Please close the gap at a robot's elbow against dust. The outer arm turns on top of the inner arm by ±120°, at up to 540°/s, with a constant 3 mm between their flat faces.

All radii are from the elbow axis. The inner arm's top has a hole of radius 40 mm with a 0.5 mm chamfer. A hub of radius 39 mm on the outer arm's underside dips 2 mm into it. That underside is flat from the hub out to 43.5 mm, where a groove begins; two pockets bite into this land as far in as 41.5 mm. A steel block on the inner arm runs in the groove, its inner side at 44.5 mm.

The gap is dry, and the drive must not feel any real drag. One per robot, 100 robots a year.

At 540°/s a ring of 43 mm radius rubs at 0.4 m/s. Felt runs dry at that speed, drags little and follows small errors in the gap, and it cuts from sheet with a simple die.

The ring is 4 mm thick, so the 3 mm gap squeezes it by a quarter. Its inside diameter is 78 mm, so the hub centres it while it is glued to the outer arm; only the lower face then rubs.

The outside diameter is 86 mm. From the chamfered edge of the hole, at 40.5 mm, this leaves a 2.5 mm band of contact on the inner arm. It also stops 0.5 mm short of the groove and 1.5 mm short of the passing steel block. A wider ring would soon be caught by that block. At the two pockets nothing backs the felt beyond 41.5 mm, so the band that is pressed narrows there to 1 mm; it still runs unbroken round the hole.

CAD program (OpenSCAD, mm):

```openscad
// Elbow seal.

$fn = 192;

chassis_hub_d = 78;
felt_d = 86;
felt_t = 4;  // the elbow's dust seal, free; it is squeezed to 3

eps = 0.01;

module felt_plan() {
    difference() {
        circle(d = felt_d);
        circle(d = chassis_hub_d);
    }
}

linear_extrude(felt_t)
    felt_plan();
```
